- A fixed pin on which the middle gear of a spur train turns.
- Datum: the outer face of a 10 mm steel wall, which may be bored and tapped; outward positive.
- Gear: from 9 to 39 mm, with 0.3 mm end play and a shim ring of 36 x 45 x 1 mm on each side.
- Its needle bearing is 35 x 47 x 30 mm, sealed and greased, and has no inner ring, so the needles run on the pin.
- The gear must come off outward.
- Room: a flange 34 mm from the pin's axis on one side and a gearbox pilot 33 mm on the other, both level with it; on the pilot's side also a 13 mm screw head, 31 mm across and 37 mm down from the pin's axis; on the flange's side two more, 7.2 mm across, one 46.8 mm up and one 48.2 mm down; a cover at 49 mm.
- Load: 20 kN, up or down, at the gear's middle.
- Greasy, dusty space.
- 600 a year.

Needles that run straight on the pin need a hard, ground race, while the rest should stay tough. So the pin is turned from 16MnCr5, case-hardened on the race and ground to 35 mm.

It stands out from one wall only. At the flange's face the bending stress is 20,000 x 16 / 4,209 = 76 MPa. A spigot of 30 mm, pressed 9 mm into the wall, fixes its place, and an 8 mm flange takes the tilting moment. Four countersunk M8 hold it, 55 mm apart along the load and only 24 across.

A full 80 mm flange would hit both neighbours, so it is cut to 46 mm wide. That clears them by about 10 mm, and its corner clears the screw head on the pilot's side by 2. Its upper end clears the head above it by only 0.8, so the 80 mm can't grow. Outside the gear a circlip groove at 40.3 mm keeps the end play, and the pin ends at 45.

The part in build123d (millimetres):

```python
"""Idler pin."""

from build123d import *

LEAD = 0.5  # lead-in chamfer
CLEAR = {3: 3.4, 4: 4.5, 5: 5.5, 6: 6.6, 8: 9, 10: 11}  # ISO 273 clearance holes
SINK = {6: 13.6, 8: 18, 10: 22.5}  # countersinks for ISO 10642
PLATE = 10  # load-bearing walls
WALL_X = 223
WALL_OUT = WALL_X + PLATE
WHEEL_W = 90
DISH_DEEP = 20
HUB_L = WHEEL_W - DISH_DEEP
COLLAR_X = 127
COLLAR_W = 4
FINE = 0.01
GRIP = 0.025
DRIVEN_X = COLLAR_X + COLLAR_W
RING_W = 8
BEARING_W = 28
OUTER_BEARING_X = DRIVEN_X + HUB_L + RING_W
GEAR_W = 30
GEAR_HUB = 5
GEAR_X = OUTER_BEARING_X + BEARING_W + GEAR_HUB
PIN_D, PIN_FLANGE, PIN_FLATS, PIN_ROOT, PIN_SCREWS = 35, 80, 46, 0.8, (24, 55)  # idler pin; its M8 screws stand far apart along the teeth's pull
PIN_SPIGOT_D, PIN_SPIGOT = 30, 9  # pressed into the side wall
SHIM_T = 1
IDLER_PLAY = 0.3
PIN_FLANGE_T = GEAR_X - SHIM_T - WALL_OUT
PIN_CLIP_AT = GEAR_X + GEAR_W + IDLER_PLAY + SHIM_T - WALL_OUT
PIN_SLOT = 1.6
PIN_GROOVE = 33
PIN_L = 45


def outline(corners, plane=Plane.XY):
    """A face through corners (x, y); a third number rounds that corner."""
    turning = sum(a[0] * b[1] - b[0] * a[1] for a, b in zip(corners, [*corners[1:], corners[0]]))
    with BuildSketch(plane) as face:
        Polygon(*[c[:2] for c in (corners if turning > 0 else corners[::-1])], align=None)
        for corner in corners:
            if len(corner) == 3:
                fillet(face.vertices().sort_by_distance((*corner[:2], 0))[0], corner[2])
    return face.sketch


def half_section(corners):
    """The (radius, z) section of a round piece."""
    return outline(corners, Plane.XZ)


def grid_of(w, h, about=(0, 0)):
    return [(about[0] + a * w / 2, about[1] + b * h / 2) for a, b in ((1, 1), (-1, 1), (-1, -1), (1, -1))]


def pin_section():
    r, rim, groove, spigot = (PIN_D - FINE) / 2, PIN_FLANGE / 2, PIN_GROOVE / 2, (PIN_SPIGOT_D + GRIP) / 2
    return half_section([(0, -PIN_SPIGOT), (spigot - LEAD, -PIN_SPIGOT), (spigot, LEAD - PIN_SPIGOT), (spigot, 0, 0.4), (rim, 0), (rim, PIN_FLANGE_T), (r, PIN_FLANGE_T, PIN_ROOT),
                         (r, PIN_CLIP_AT), (groove, PIN_CLIP_AT), (groove, PIN_CLIP_AT + PIN_SLOT), (r, PIN_CLIP_AT + PIN_SLOT), (r, PIN_L - LEAD), (r - LEAD, PIN_L), (0, PIN_L)])


with BuildPart() as pin:
    revolve(pin_section(), Axis.Z)
    Box(PIN_FLANGE, PIN_FLATS, 2 * PIN_L, mode=Mode.INTERSECT)
    with Locations(*[(x, y, PIN_FLANGE_T) for x, y in grid_of(*PIN_SCREWS[::-1])]):
        CounterSinkHole(CLEAR[8] / 2, SINK[8] / 2, counter_sink_angle=90)

result = pin.part
```
